I need the fixed top of a drone's camera: it holds the pan motor from above and hangs from four soft mounts. Origin: pan axis, on top of the motor's flange; mm.

- Motor: flange 62 across, reaching 4 down, with four M3 threads at radius 27 on the diagonals. Its collar, 42 across, rises 6.5 and carries a 1 mm board. The board's plug and leads (13 along y, 4 wide) rise at x -15.5.
- Turning head: top 86 across, 19 below the origin. Where x is under 20, a drained pocket 10 deep runs round it between radii 23.5 and 40. The head's two M3 screws at (36,±24) need a key from above.
- Slip ring: 24 mm flange seated 19 above, two 2.2 mm thread-forming screws at (0,±9). An 8 mm hose runs down from it on the axis.
- Soft mounts: 10 across, M3 studs 5 long pointing down, lower ends 34.5 above the origin at (±38,0), (0,±38).
- Shelter: the drone's belly, 55 above the origin, and a fairing that hangs from it round this part. The fairing ends 28 below the origin, in an open mouth 130 across.

Rain must not reach the motor. Load 50 N. 80 a year.

Skirt, tower and posts in one piece would take several parts to machine, and 80 a year don't pay for a mould. Sintered PA12 gives it whole, built posts up and then painted.

An 86 mm flange, 3 mm thick, screws down on the motor. From it a skirt with a 2 mm wall hangs 18 mm and stops 1 mm above the level of the turning head's top, so nothing rubs. Over the head's pocket the gap opens to 11 mm, but the head's rim still leaves spray only 1 mm of straight way in to the motor, and what falls into the pocket drains.

Above, a tower clears the collar and board. Its roof is 5 mm thick, to give the slip ring's screws their thread. A 10 mm hole passes the hose and a 5 × 14 mm slot the plug. The slot stays open, so the roof relies on the belly and the fairing to keep rain off it.

Four 9.6 mm posts reach up to the soft mounts, with 9 mm deep holes for M3 inserts. Webs 3 mm thick tie each post to the tower up to 17 mm, so the slender posts don't sway. Two 8 mm openings in the flange's edge let the key reach the head's screws.

The model, in build123d:

```python
"""Pan base. Z is from the top of the motor's flange."""

from collections import namedtuple
from build123d import *

PITCH = {2: 0.4, 2.5: 0.45, 3: 0.5, 4: 0.7, 5: 0.8, 6: 1}  # ISO metric coarse
CLEAR = {2: 2.4, 2.5: 2.9, 3: 3.4, 4: 4.5, 6: 6.6}  # ISO 273 medium
INSERT_D, INSERT_DEPTH = 4, 9  # hole for an M3 heat-set insert
PILOT_D = 1.8
DRIVER_D = 6.5
LEAD = 0.5  # lead-in chamfer
SHEET = 2
LOWER_PLATE_Z = 328.5
BALL_Y, BALL_Z = -123, 167
DAMPER_D = 10
DAMPER_H = 12
STUD_L = 20
DAMPER_R = 38
PAYLOAD_Z = LOWER_PLATE_Z - STUD_L - SHEET
DRIVE_BORE = 8
DRIVE_HOUSING_D, DRIVE_HOUSING_Z, DRIVE_SCREW_R = 62, (15, 19), 27
DRIVE_COLLAR_D = 42
DRIVE_LEAD_R = 15.5
ENCODER_PLUG_SLOT = (5, 14)
PAN_BASE_D, PAN_FLOOR, PAN_ROOF, SLIP_SCREW_R = 86, 3, (14, 19), 9
CAP_Z = (56, 74)
YOKE_SCREWS = [(36, 24), (36, -24)]


def facing(heading, lean=0):
    """The unit vector that points to a heading, raised by lean."""
    return Vector(1, 0, 0).rotate(Axis.Y, -lean).rotate(Axis.Z, heading)


def spots(points, z=0, turn=Location()):
    return [Pos(x, y, z) * turn for x, y in points]


def ring(radius, count, start=0):
    return [tuple(facing(start + 360 * k / count) * radius)[:2] for k in range(count)]


BALL = Pos(0, BALL_Y, BALL_Z)
PAN = BALL * Pos(0, 0, CAP_Z[1])
PAN_BASE = PAN * Pos(0, 0, DRIVE_HOUSING_Z[1])
PAN_POST_H = PAYLOAD_Z - DAMPER_H - PAN_BASE.position.Z
HOUSING_SCREWS = ring(DRIVE_SCREW_R, 4, 45)
CUT = Mode.SUBTRACT
Drilling = namedtuple("Drilling", "place d depth thread")  # runs along -Z of its place; thread: the depth tapped


def rod(d, z0, z1, mode=Mode.ADD):
    with Locations((0, 0, (z0 + z1) / 2)):
        Cylinder(d / 2, abs(z1 - z0), mode=mode)


def bore(d, z0, z1):
    rod(d, z0, z1, CUT)


def slab(x, y, z, mode=Mode.ADD):
    """A box between two values on each axis; one value is a width about the middle."""
    spans = [v if isinstance(v, tuple) else (-v / 2, v / 2) for v in (x, y, z)]
    with Locations(tuple(sum(span) / 2 for span in spans)):
        Box(*(abs(b - a) for a, b in spans), mode=mode)


def holes(places, d, depth, thread=0):
    return [Drilling(place, d, depth, thread) for place in places]


def drill(drillings):
    for hole in drillings:
        with Locations(hole.place):
            bore(hole.d - PITCH[hole.d] if hole.thread else hole.d, 0, -hole.depth)
            if hole.thread:
                bore(hole.d, 0, -hole.thread)


def chamfered(profile):
    """The points (diameter, z) of a turned profile; a third number chamfers that corner."""
    corners, points = [Vector(p[0] / 2, p[1]) for p in profile], []
    for k, p in enumerate(profile):
        near = (corners[k - 1], corners[(k + 1) % len(corners)]) if len(p) > 2 else ()
        points += [corners[k] + (other - corners[k]).normalized() * p[2] for other in near] or [corners[k]]
    return [(2 * p.X, p.Y) for p in points]


def section(outside, inside=None, plane=Plane.XZ):
    """Half the section of a turned piece. Both profiles run toward +Z."""
    inside = inside or [(0, outside[0][1]), (0, outside[-1][1])]
    with BuildSketch(plane) as sketch:
        Polygon(*((d / 2, z) for d, z in chamfered([*outside, *inside[::-1]])), align=None)
    return sketch.sketch


skirt, tower = DRIVE_HOUSING_D + 0.6, DRIVE_COLLAR_D + 1.5
drop = 1 - DRIVE_HOUSING_Z[1]
with BuildPart() as base:
    outside = [(skirt + 4, drop), (skirt + 4, 0), (PAN_BASE_D, 0), (PAN_BASE_D, PAN_FLOOR), (tower + 3.6, PAN_FLOOR), (tower + 3.6, PAN_ROOF[1], 1)]
    inside = [(skirt, drop, LEAD), (skirt, 0), (tower, 0, LEAD), (tower, PAN_ROOF[0]), (DRIVE_BORE + 2, PAN_ROOF[0]), (DRIVE_BORE + 2, PAN_ROOF[1])]
    revolve(section(outside, inside), Axis.Z)
    with PolarLocations(DAMPER_R, 4):
        rod(DAMPER_D - 0.4, 0, PAN_POST_H)
        slab((tower / 2 + 1 - DAMPER_R, 0), 3, (1, PAN_ROOF[1] - 2))
    drill(holes(spots(ring(DAMPER_R, 4), PAN_POST_H), INSERT_D, INSERT_DEPTH))
    drill(holes(spots(HOUSING_SCREWS, PAN_FLOOR), CLEAR[3], PAN_FLOOR))
    drill(holes(spots(ring(SLIP_SCREW_R, 2, 90), PAN_ROOF[1]), PILOT_D, 5))
    with Locations((-DRIVE_LEAD_R, 0)):  # for the encoder's plug
        slab(*ENCODER_PLUG_SLOT, PAN_ROOF, CUT)
    drill(holes(spots(YOKE_SCREWS, PAN_FLOOR), DRIVER_D + 1.5, PAN_FLOOR))  # for the yoke screws' key

result = base.part
```
